We need the base of a small racing quadcopter, 400 a year. It carries everything else. Measure x from the centreline, y aft, z from its top face.

- Motors at (±67, -48) and (±65, 48), each pushing up with 4.3 N. Each has four M2 threads on a 12 mm circle, in a square whose sides follow a line pointing outboard, swept 4° forward in front and 8° aft behind. Threads are 2.2 mm deep, windings start at 2.6 mm, and the turning shaft ends 0.15 mm above the mounting face.
- M2 posts at (±14, -48.4), (±12.5, -1) and (±13.7, 45).
- Electronics on 20 mm M2 squares centred at y -21.2 and 23; both want air from below.
- M2 screws for the nose at (±12.8, -71).
- A camera, up to 17 mm wide at that level, swings 1.3 mm below the top face between y -63 and -54.

Keep it light. It flies outdoors and crashes often.

Body and arms are one piece, so no joint or clamping plate adds mass. It is routed from 3 mm phenolic laminate with a 2 mm cutter; the tightest inside corner, in the camera's window, has a 1.5 mm radius.

With 3 mm of plate, an M2 x 5 screw enters the motor by 2 mm, short of the windings. The front arms taper outward from about 12 mm, following the bending moment. At the root, 4.3 x 50 / (12 x 3² / 6) gives 12 MPa. Lobed pads surround the motor screws, and a 5 mm hole keeps the plate away from the shaft's end.

The window is 18 x 18.8 mm, which leaves 0.5 mm on each side of the camera where it dips in. Three slots 7.4 mm wide feed air to the electronics.

Phenolic carries the thrust but is too flexible and brittle for racing. Frames that fly need this outline in carbon and epoxy.

The model, in FreeCAD:

```python
"""Bottom plate."""

import math

import FreeCAD as App
import Part
from FreeCAD import Vector

M2_CLEAR = 2.2
PLATE_T = 3
FRONT_POST, MID_POST, REAR_POST = (14, -48.4), (12.5, -1), (13.7, 45)
FRONT_MOTOR, REAR_MOTOR = (67, -48), (65, 48)
FRONT_SWEEP, REAR_SWEEP = -4, 8
NOSE_Y = -78.4
NOSE_HALF = 16.9
BODY_HALF = 15.4
NOSE_SCREW = (12.8, -71)  # from below, into inserts in the camera cage
CAMERA_WINDOW_Y, CAMERA_WINDOW = -60.9, (18, 18.8)
NOSE = [(7.4, NOSE_Y, 6), (10.7, -76.1, 3), (NOSE_HALF, -77.4, 3.8)]  # corners: x, y, radius
PAD = [(-5.6, 10, 5), (0.3, 8.5, 7), (9.4, 10.7, 4)]  # one side of a motor pad, along and across its arm
PAD_NOTCH = (7.2, 0, 7)
STACK_Y = -21.2
STACK_PITCH = 20
VTX_Y = 23
MOTOR_PCD = 12
CLIP_RELIEF = 5


def pair(point):
    """A point and its mirror image across the aircraft."""
    return [point, (-point[0], *point[1:])]


def both_sides(corners):
    """The corners of one side, front to rear, closed by those of the other."""
    return [*corners, *[(-x, y, r) for x, y, r in reversed(corners) if x]]


def rounded(corners):
    """A face through corners (x, y, radius)."""
    points = [Vector(x, y, 0) for x, y, _ in corners]
    arcs = []
    for i, (_, _, r) in enumerate(corners):
        p = points[i]
        back = (points[i - 1] - p).normalize()
        ahead = (points[(i + 1) % len(points)] - p).normalize()
        half = back.getAngle(ahead) / 2
        setback = r / math.tan(half)
        middle = p + (back + ahead).normalize() * (r / math.sin(half) - r)
        arcs.append((p + back * setback, middle, p + ahead * setback))
    edges = []
    for i, (start, middle, end) in enumerate(arcs):
        edges.append(Part.LineSegment(arcs[i - 1][2], start).toShape())
        edges.append(Part.Arc(start, middle, end).toShape())
    return Part.Face(Part.Wire(edges))


def rounded_rectangle(y, width, length, radius):
    """A rounded rectangle centred on the aircraft's midline at y."""
    w, h = width / 2, length / 2
    return rounded([(-w, y - h, radius), (w, y - h, radius), (w, y + h, radius), (-w, y + h, radius)])


def square_pattern(y):
    return [(sx * STACK_PITCH / 2, y + sy * STACK_PITCH / 2) for sy in (-1, 1) for sx in (1, -1)]


def on_arm(motor, sweep, along, across, radius):
    arm = App.Placement(Vector(*motor, 0), App.Rotation(Vector(0, 0, 1), sweep))
    p = arm.multVec(Vector(along, across, 0))
    return p.x, p.y, radius


def motor_pad(motor, sweep):
    corners = [*[(u, -v, r) for u, v, r in PAD], PAD_NOTCH, *reversed(PAD)]
    return [on_arm(motor, sweep, *c) for c in corners]


def hole(point, diameter):
    return Part.makeCylinder(diameter / 2, PLATE_T + 2, Vector(*point, -PLATE_T - 1))


POSTS = [*pair(FRONT_POST), *pair(MID_POST), *pair(REAR_POST)]
STACK_HOLES, VTX_HOLES = square_pattern(STACK_Y), square_pattern(VTX_Y)
STATORS = [
    (FRONT_MOTOR, FRONT_SWEEP),
    (pair(FRONT_MOTOR)[1], 180 - FRONT_SWEEP),
    (pair(REAR_MOTOR)[1], 180 - REAR_SWEEP),
    (REAR_MOTOR, REAR_SWEEP),
]
FEET = [
    (MOTOR_PCD / 2 * math.cos(math.radians(a)), MOTOR_PCD / 2 * math.sin(math.radians(a)))
    for a in range(45, 360, 90)
]
MOTOR_HOLES = [on_arm(centre, arm, *foot, 0)[:2] for centre, arm in STATORS for foot in FEET]

side = [
    *NOSE,
    (NOSE_HALF, -51.4, 8),
    on_arm(FRONT_MOTOR, FRONT_SWEEP, -14.5, -3.1, 14),
    *motor_pad(FRONT_MOTOR, FRONT_SWEEP),
    on_arm(FRONT_MOTOR, FRONT_SWEEP, -14.5, 3.4, 14),
    (BODY_HALF, -39, 7),
    (BODY_HALF, -5, 4), (16.4, MID_POST[1], 5), (BODY_HALF, 3, 4),
    (BODY_HALF, 36.6, 12),
    on_arm(REAR_MOTOR, REAR_SWEEP, -11.5, -6.9, 8),
    *motor_pad(REAR_MOTOR, REAR_SWEEP),
    on_arm(REAR_MOTOR, REAR_SWEEP, -13, 4.6, 10),
    (27, 47.9, 30), (12, 48.7, 8), (0, 46.5, 20),
]
down = Vector(0, 0, -PLATE_T)
plate = rounded(both_sides(side)).extrude(down)

# the camera dips into this window as it tilts
cutters = [rounded_rectangle(CAMERA_WINDOW_Y, *CAMERA_WINDOW, 1.5).extrude(down)]
for y, length in ((STACK_Y, 26), ((STACK_Y + VTX_Y) / 2, 11), (VTX_Y, 26)):
    cutters.append(rounded_rectangle(y, 7.4, length, 2).extrude(down))  # air for the stack and the video unit
for point in [*POSTS, *STACK_HOLES, *VTX_HOLES, *MOTOR_HOLES, *pair(NOSE_SCREW)]:
    cutters.append(hole(point, M2_CLEAR))
for centre, _ in STATORS:
    cutters.append(hole(centre, CLIP_RELIEF))

result = plate.cut(cutters)
Part.show(result)
```
